Each filter bay of a pool robot opens downward. Its lid carries the bag and admits the water. Datum: the bay's rim plane; x from the robot's middle, z up.
- Strips beside the rim leave y ±102.
- End wall at x 324: slots 24 x 5 mm, z −3.4 to 1.6, at y ±60.
- A hand-turned latch reaches x 30 and supports at z 9.9, under a fixed plate at z 13.1.
- Bag mouth: 235 x 172 mm round x 155.5, of 1 mm cloth with a 10 x 4 mm sponge hem; sealed all round, removable by hand.
- Four M3 wire ends at x 155.5 ±109, y ±71.
- Two valve frames, 102 x 34 mm, welded over 92 x 20 mm inlets at (107.5, −63) and (203.5, 63).
- Must not fit reversed. Stay above z −5.
- 140 N of water during lifting; chlorinated.
- 4,000 a year.

Tabs at one end and a latch at the other hold the lid without tools. The two tabs are 20 mm wide, reach 4 mm past the lid's edge into the slots and are bevelled below, so they roll out as the lid swings down. At the latch, a 3 mm ledge spans z 10 to 13 and is held between latch and plate. Two ribs in the recess under it give the fingers a grip.

ABS welds well to the valve frames, and injection moulding forms the many walls on a 3 mm plate. Those walls also stiffen it against the 140 N of water.

A groove 3.7 mm wide runs round the bag's mouth. With 1 mm of cloth in it, the 4 mm sponge is squeezed to 2.7 mm, about 30%, which holds the bag and seals it all round. The groove's outer corners have a radius of 5.2 mm round inner ones of 1.5 mm, which keeps the gap at 3.7 mm there too: with an outer radius of 2 mm it would widen to 5.0 mm and leave the sponge unsqueezed. The wall outside the groove is 3.5 mm thick at the tab end's two corners, close to the plate's 3 mm, and about 4.4 mm at the latch end's, where the ledge's walls join it. Small bosses take the wire ends, with nut pockets from below. The inlets flare downward. At the tab end, two ribs stand 20 mm high: turned round, they strike the fixed plate at 13.1 mm.

CAD program (CadQuery, mm):

```python
"""Bottom lid."""

from math import radians, tan
import cadquery as cq

CORE_DRAFT = 0.6
SHUT_OFF = 4  # the lean of an opening's edge where the mould's halves shut on each other
CORNER_R, ROOT_R = 1.3, 0.8  # in hidden corners between walls, and at the roots of ribs
M3_HOLE = 3.4
LID_T, LID_FROM, LID_TO, LID_HALF, LID_RIM = 3, 17.5, 323.5, 101.5, 24
LID_TAB_Y = 60
LID_TAB_W = 20
LID_TAB_L = 4
LID_STEP = 13
LEDGE_HALF = 95.8
GROOVE = 3.7
GROOVE_WALL = 2
MOUTH_R = 1.5  # the groove's outer corners share its centres, so that the hem is squeezed there too
BAG_FROM = 38
BAG_TO = 273
BAG_HALF = 86
BAG_T = 1
BAG_GAP = 55
RISER_X = BAG_FROM - GROOVE - LID_T
BAG_MID, LOBE_Y = (BAG_FROM + BAG_TO) / 2, (BAG_HALF + BAG_T + BAG_GAP) / 2
WIRE_HALF = 109
WIRE_BOSS = 5
NUT_POCKET = 2.5
WIRE_FEET = [(BAG_MID + u * WIRE_HALF, v * LOBE_Y) for v in (-1, 1) for u in (-1, 1)]
INTAKES = [(BAG_MID - 48, -63, 180), (BAG_MID + 48, 63, 0)]
INTAKE = (92, 20)
LATCH_L = 60


def slope(angle):
    return tan(radians(angle))


def post(d, start, end, at=(0, 0), draft=CORE_DRAFT):
    """A boss or core pin up along z: d across at start, narrowing by the draft toward end."""
    length = end - start
    return cq.Workplane(obj=cq.Solid.makeCone(d / 2, d / 2 - length * slope(draft), length, cq.Vector(*at, start)))


def block(w, h, start, end, at=(0, 0), r=0, draft=CORE_DRAFT):
    """A pad, rib or pocket along z: w by h at start, with corner radius r, narrowing by the draft toward end."""
    less = abs(end - start) * slope(draft)
    first = cq.Sketch().rect(w, h)
    last = cq.Sketch().rect(w - 2 * less, h - 2 * less)
    if r:
        first = first.vertices().fillet(r)
        last = last.vertices().fillet(r - less)
    return (
        cq.Workplane(origin=(*at, start))
        .placeSketch(first, last.moved(cq.Location((0, 0, end - start))))
        .loft(ruled=True)
    )


length, width, under = BAG_TO - BAG_FROM, 2 * BAG_HALF, LID_STEP - LID_T

lid = cq.Workplane(origin=((LID_FROM + LID_TO) / 2, 0, 0)).rect(LID_TO - LID_FROM, 2 * LID_HALF).extrude(-LID_T)
tab = [(LID_TO - 1, 0), (LID_TO + LID_TAB_L, 0), (LID_TO + LID_TAB_L, -1.2), (LID_TO + 2, -LID_T), (LID_TO - 1, -LID_T)]
for y in (-LID_TAB_Y, LID_TAB_Y):
    lid = lid.union(cq.Workplane("XZ", origin=(0, y, 0)).polyline(tab).close().extrude(LID_TAB_W / 2, both=True))

out = 2 * (GROOVE + GROOVE_WALL) + 0.2
lid = (
    lid.union(block(length + out, width + out, 0, LID_STEP, (BAG_MID, 0), 4))
    .union(block(BAG_FROM - GROOVE - LID_FROM, 2 * LEDGE_HALF, 0, LID_STEP, ((BAG_FROM - GROOVE + LID_FROM) / 2, 0)))
    .cut(block(length + 2 * GROOVE, width + 2 * GROOVE, 0, LID_STEP, (BAG_MID, 0), MOUTH_R + GROOVE, -CORE_DRAFT))
    .cut(block(length + 2 * GROOVE, width + 2 * GROOVE, LID_STEP - 1.8, LID_STEP + 0.1, (BAG_MID, 0), MOUTH_R + GROOVE, -30))
)

# The room under a lid's ledge, in which the latch turns, and the lead-in along the ledge's edge.
recess = (
    block(2 * RISER_X + 0.6, 2 * LEDGE_HALF, -LID_T - 1, under, draft=1)
    .intersect(block(4 * RISER_X, 2 * LEDGE_HALF - 4.4, -LID_T - 1, under, draft=SHUT_OFF))
    .edges("not <Z")
    .fillet(CORNER_R)
)
bevel = (
    cq.Workplane("XZ")
    .polyline([(LID_FROM - 1, under - 0.5), (LID_FROM + 1.5, under - 0.5), (LID_FROM - 1, under + 2)])
    .close()
    .extrude(LATCH_L / 2 + 5, both=True)
)
lid = lid.cut(recess).cut(bevel)

for y in (-55, 55):  # the fingers pull the lid by these ribs
    lid = lid.union(block(RISER_X + 1 - LID_FROM - 1, 2.2, under, -LID_T, ((RISER_X + LID_FROM) / 2 + 1, y), draft=1))

lid = lid.union(block(length, width, 0, LID_RIM, (BAG_MID, 0), MOUTH_R))
lid = lid.cut(block(length - 4.4, width - 4.4, 0, LID_RIM + 1, (BAG_MID, 0), 1, -CORE_DRAFT))
lid = (
    lid.edges(cq.selectors.BoxSelector((LID_FROM + 1, 1 - LID_HALF, -0.01), (LID_TO - 1, LID_HALF - 1, 0.01)))
    .filter(lambda e: abs(e.startPoint().z) < 0.01)
    .fillet(ROOT_R)
)

for y in (-24, 24):
    lid = lid.union(block(length - 2, 1.9, 0, 7, (BAG_MID, y)))
start = BAG_TO + GROOVE + 1
for y, height in ((-72, 6), (-24, 20), (24, 20), (72, 6)):  # the tall ribs meet the fixed plate if the lid is turned end for end
    lid = lid.union(block(LID_TO - 0.2 - start, 1.9, 0, height, ((LID_TO - 0.2 + start) / 2, y)))
lid = lid.union(block(1.9, 2 * LID_TAB_Y + LID_TAB_W + 8, 0, 4, (LID_TO - 1.15, 0)))  # covers the tabs' slots

for at in WIRE_FEET:
    lid = (
        lid.union(post(14.5, 0, WIRE_BOSS, at))
        .cut(post(10.5, -LID_T, NUT_POCKET, at))
        .cut(post(M3_HOLE, NUT_POCKET - 1, WIRE_BOSS, at, -CORE_DRAFT))
    )

for x, y, turn in INTAKES:
    for u in (-35, 35):
        for v in (-16.5, 19):  # lugs that locate the valve frame
            lug = block(12, 1.5, 0, 1.5, (u, v))
            lid = lid.union(lug.rotate((0, 0, 0), (0, 0, 1), turn).translate((x, y, 0)))
    lid = lid.cut(block(INTAKE[0] + 3, INTAKE[1] + 3, -LID_T - 1, 1, (x, y), 4, 20))

result = lid
```
